- One of two sides of the camera cage on a quadcopter's nose. In a crash it takes blows to the nose.
- Datum: x forward from the centre of the frame, z up from the ground, in mm.
- Frame: three sheets, together 7.4 to 8.6 thick, top at z = 16, front edge at x = 44.4. An M3 screw rises through 3.1 holes in them at x = 37 and projects 4 nominally; its 5.7 head is underneath.
- Deck: underside at z = 38.5, M3 screw from above at x = 34.3.
- A side plate lies on the outer face. M3 screws enter through it at (41.5, 37.5) and (64.0, 52.4); another passes through at (49, 9.8) into an 18 mm spacer between the sides.
- The side plates stand 28.2 apart.
- A 28 wide camera, pivoting at (62.4, 29.2), enters from the side.
- 1,000 a year, one part for left and right.

The thickness comes first: (28.2 - 18)/2 = 5.1 mm. That leaves 1.05 mm of metal beside an M3 thread in the edge, so the part is 7075-T6, milled from both faces and anodised. It is symmetrical through its thickness and fits either side.

The camera is wider than the space between the sides, so each is an open hoop, 14.5 mm in inside radius with a 4.2 mm band, and the camera passes through it.

At the rear a fork takes the sheets. It opens 8.65 mm, enough for the thickest stack. The screw from below pulls the foot down onto the sheets, in a blind thread 6 mm deep. The 2 mm jaw underneath stays loose and catches the cage in a crash; it ends 0.45 mm ahead of the screw's head. The fork's back stands 0.05 mm from the sheets, so they take a frontal blow. A 3.2 mm tab holds the deck screw.

CAD program (FreeCAD, mm):

```python
"""Cage side, lying flat: x is the frame's x, y is the frame's z, and z = 0 is the middle of the thickness."""

import math
import FreeCAD as App
import Part
from FreeCAD import Vector


def polar(radius, angle, about=(0, 0)):
    return about[0] + radius * math.cos(math.radians(angle)), about[1] + radius * math.sin(math.radians(angle))


PLATE_T = 2
ARM_T = 4
SHEET_TOLERANCE = 0.2  # plus or minus, on the thickness of carbon sheet as it is sold
FOOT_T = 10
BAY_HEIGHT = 22.5
ARM_Z = FOOT_T
BRACE_Z = ARM_Z - PLATE_T
MAIN_Z = ARM_Z + ARM_T
BAY_Z = MAIN_Z + PLATE_T
DECK_Z = BAY_Z + BAY_HEIGHT
EDGE_BREAK = 0.3
RELIEF_R = 1.1  # inside corners, for a 2 mm cutter
M3 = 3
M3_CLEAR = 3.2
M3_PILOT = 2.5
PILOT_EXTRA = 0.8
LEAD_IN = 0.3
CAMERA_WIDTH, CAMERA_PLAY = 28, 0.2  # full-size FPV camera, between the side plates
SPACER_L = 18
CHEEK_Y = (CAMERA_WIDTH + CAMERA_PLAY) / 2
CAGE_T = CHEEK_Y - SPACER_L / 2
CAGE_Y = CHEEK_Y - CAGE_T / 2
INNER_BOLT, OUTER_BOLT = (37, CAGE_Y), (37.6, 22.5)  # at the nose the inner bolt enters the cage's foot
DECK_FRONT_X = 34.3
LOBE_R = 6.8
NOSE_X = OUTER_BOLT[0] + LOBE_R
HINGE = (41.5, 37.5)
PLATFORM_ANGLE = 33.5
CLAMP_RADIUS = 27
CROWN = polar(CLAMP_RADIUS, PLATFORM_ANGLE, HINGE)
CHIN = (49, 9.8)
LUG_R, CROWN_R = 3.4, 3.7


def on_slope(along, above):
    """A place by its distance along the line from the hinge hole to the crown hole, and above that line."""
    return polar(above, PLATFORM_ANGLE + 90, polar(along, PLATFORM_ANGLE, HINGE))


HOOP_CENTRE, HOOP_R, HOOP_DEPTH = (66.5, 33), 18.7, 4.2
JAW_T, TAB_T, TIP_R, HEEL_X = 2, 3.2, 0.6, 33.9
FORK_PLAY = 3 * SHEET_TOLERANCE + 0.05  # passes the three sheets at their thickest
NOSE_PLAY = 0.05  # at the fork's back: no more than the screw has in its holes
FORK_X = NOSE_X + NOSE_PLAY
JAW_TOP = BRACE_Z - FORK_PLAY
JAW_Z = JAW_TOP - JAW_T
JAW_X = INNER_BOLT[0] + 3.3  # the jaw ends ahead of the screw's head
FOOT_THREAD = 6  # the screw stays clear of the thread's run-out on the thinnest sheets
RELIEF_IN = 0.7
RELIEF_REACH = math.sqrt(RELIEF_R**2 - RELIEF_IN**2)  # from the upper relief's centre to where it meets the fork's sides
FORK_RELIEFS = [(FORK_X - RELIEF_IN, BAY_Z - RELIEF_IN), (FORK_X, JAW_TOP + RELIEF_R)]  # clear the plates' edges and leave the jaw's root whole
CAGE_OUTLINE = [
    (47.6, 6.1, 2), (65.8, 16.1, 10), (*HOOP_CENTRE, HOOP_R), (*CROWN, CROWN_R),  # outside of the hoop
    (68.3, 42.2, -6), (*HOOP_CENTRE, HOOP_DEPTH - HOOP_R), (65.4, 16.2, -6), (57.9, 18.4, -9),  # inside of the hoop
    (46.4, 21, 2.5), (50.1, 28, -5), (*HINGE, LUG_R),  # post
    (*on_slope(1.7, 2.1), 1), (*on_slope(-1.2, 2.1), 1),  # flat top of the hinge lug
    (37.4, DECK_Z + RELIEF_R, -RELIEF_R), (32.2, DECK_Z - TIP_R, TIP_R), (32.2, DECK_Z - TAB_T + TIP_R, TIP_R),  # deck tab
    (36.9, DECK_Z - TAB_T - 1.6, -1.6), (36, 27, -2.5), (HEEL_X + 1, 23.4, 1), (HEEL_X + TIP_R, BAY_Z + TIP_R, TIP_R),  # foot
    (FORK_RELIEFS[0][0] - RELIEF_REACH, BAY_Z, 0), (*FORK_RELIEFS[0], -RELIEF_R), (FORK_X, FORK_RELIEFS[0][1] - RELIEF_REACH, 0),
    (FORK_X, JAW_TOP + 2 * RELIEF_R, 0), (*FORK_RELIEFS[1], -RELIEF_R), (FORK_X, JAW_TOP, 0),  # back of the fork
    (JAW_X + TIP_R, JAW_TOP - TIP_R, TIP_R), (JAW_X + TIP_R, JAW_Z + TIP_R, TIP_R), (43.9, JAW_Z - 2, -2),  # jaw
]


def profile(rounds):
    """The face inside an outline: its rounds, joined by their common tangents."""
    runs = []
    for (xa, ya, ra), (xb, yb, rb) in zip(rounds, rounds[1:] + rounds[:1]):
        lean = math.asin(round((ra - rb) / math.hypot(xb - xa, yb - ya), 9))
        outward = math.degrees(math.atan2(yb - ya, xb - xa) + lean) - 90
        runs.append((polar(ra, outward, (xa, ya)), polar(rb, outward, (xb, yb)), outward))
    edges = []
    for (x, y, radius), (_, arrive, before), (leave, end, after) in zip(rounds, runs[-1:] + runs, runs):
        if radius:
            # outside rounds turn left, inside rounds turn right
            turn = (after - before) % 360 if radius > 0 else -((before - after) % 360)
            middle = polar(radius, before + turn / 2, (x, y))
            edges.append(Part.Arc(Vector(*arrive, 0), Vector(*middle, 0), Vector(*leave, 0)).toShape())
        if math.dist(leave, end) > 1e-6:
            edges.append(Part.LineSegment(Vector(*leave, 0), Vector(*end, 0)).toShape())
    return Part.Face(Part.Wire(edges))


def end_faces_edges(part):
    return [e for e in part.Edges if abs(abs(e.CenterOfMass.z) - CAGE_T / 2) < 1e-6]


def lead_in(diameter, place, direction):
    """A 90 degree countersink, to cut from a hole's mouth."""
    radius = diameter / 2 + LEAD_IN
    return Part.makeCone(radius, 0, radius, place, direction)


cage = profile(CAGE_OUTLINE).translated(Vector(0, 0, -CAGE_T / 2)).extrude(Vector(0, 0, CAGE_T))
cage = cage.makeChamfer(EDGE_BREAK, end_faces_edges(cage))

for (x, y), diameter in ((HINGE, M3), (CROWN, M3), (CHIN, M3_CLEAR)):
    cage = cage.cut(Part.makeCylinder(diameter / 2, CAGE_T, Vector(x, y, -CAGE_T / 2)))
    for side in (1, -1):
        cage = cage.cut(lead_in(diameter, Vector(x, y, side * CAGE_T / 2), Vector(0, 0, -side)))

deck_hole, down = Vector(DECK_FRONT_X, DECK_Z, 0), Vector(0, -1, 0)
cage = cage.cut(Part.makeCylinder(M3 / 2, TAB_T + 1, deck_hole, down))
cage = cage.cut(lead_in(M3, deck_hole, down))

foot_hole, up = Vector(INNER_BOLT[0], BAY_Z, 0), Vector(0, 1, 0)
cage = cage.cut(Part.makeCylinder(M3 / 2, FOOT_THREAD, foot_hole, up))
cage = cage.cut(lead_in(M3, foot_hole, up))
cage = cage.cut(Part.makeCylinder(M3_PILOT / 2, FOOT_THREAD + PILOT_EXTRA, foot_hole, up))

result = cage
Part.show(result)
```
